A rope sheave runs on a roller bearing between two fork plates, and it must stay in the middle. We need the piece that fills the space on each side.

From the sheave's middle, the fork plates' inner faces are at 31 and the bearing's inner ring ends at 23. The pin through all of them is 60 in diameter. The inner ring's side face reaches out to 73 in diameter; beyond that the bearing turns and must not be touched. The fork is welded, so leave about 0.5 a side for assembly.

Side load is about 1 kN, and the piece does not turn. 16 a year.

The space is 31 − 23 = 8 wide. Less 0.5 of play, the ring is 7.5 thick, so the sheave can wander by only 0.5 each way.

The bore is 60.2, which slides over the pin without grinding. The outside is 72: it covers nearly the whole face of the inner ring but stays off the turning parts.

1 kN on that face is less than 1 MPa, so strength does not matter. C45 tube, turned and parted off, resists dents from the fork plate. All edges have a 0.5 chamfer, to go over the pin easily and leave no burr against the bearing.

CAD program (build123d, mm):

```python
"""Sheave spacer, along z. Its face on z = 0 lies against the bearing's inner ring, 23 from the sheave's middle."""

import math
from collections import defaultdict
from build123d import *

ON_BASE = (Align.CENTER, Align.CENTER, Align.MIN)
PITCH = {5: 0.8, 6: 1, 8: 1.25, 10: 1.5, 12: 1.75, 14: 2, 16: 2, 20: 2.5, 24: 3}
SHEAVE_PIN_D = 60
SPACER_PLAY = 0.5
SHEAVE_BEARING = (60, 95, 46)
HANGER_GAP = 62


def drill(holes):
    """Cuts the holes in the part that is being built. A blind thread ends in its tap drill and the drill's point."""
    alike = defaultdict(list)
    for hole in holes:
        alike[hole._replace(at=None, along=None)].append(Plane(hole.at, z_dir=hole.along))
    for hole, places in alike.items():
        with Locations(*places):
            Cylinder(hole.d / 2, hole.depth, align=ON_BASE, mode=Mode.SUBTRACT)
            if hole.sink:
                Cone(hole.sink / 2, 0, hole.sink / 2, align=ON_BASE, mode=Mode.SUBTRACT)
            if hole.blind:
                core, depth = tap_drill(hole) / 2, hole.depth + 3 * PITCH[hole.d]
                Cylinder(core, depth, align=ON_BASE, mode=Mode.SUBTRACT)
                with Locations((0, 0, depth)):
                    Cone(core, 0, core / math.tan(math.radians(59)), align=ON_BASE, mode=Mode.SUBTRACT)


def tap_drill(hole):
    return round(hole.d - (hole.pitch or PITCH[hole.d]), 1)


def chamfered(profile):
    """A closed profile of corners (d, z) or (d, z, chamfer) as plain points (d, z)."""
    points = []
    for before, (d, z, *size), after in zip([profile[-1], *profile], profile, [*profile[1:], profile[0]]):
        for other in (before, after) if size else ():
            run = math.hypot((other[0] - d) / 2, other[1] - z)
            points.append((d + (other[0] - d) * size[0] / run, z + (other[1] - z) * size[0] / run))
        points += [] if size else [(d, z)]
    return points


def ring(bore, outside, width, edge=0.5):
    return [(bore, 0, edge), (outside, 0, edge), (outside, width, edge), (bore, width, edge)]


SHEAVE_SPACER = ring(SHEAVE_PIN_D + 0.2, SHEAVE_PIN_D + 12, (HANGER_GAP - SHEAVE_BEARING[2]) / 2 - SPACER_PLAY)
profile = SHEAVE_SPACER
holes = ()
cuts = ()

with BuildPart() as part:
    with BuildSketch(Plane.XZ):
        Polygon(*[(d / 2, z) for d, z in chamfered(profile)], align=None)
    revolve(axis=Axis.Z)
    for cut in cuts:
        add(cut, mode=Mode.SUBTRACT)
    drill(holes)

result = part.part
```
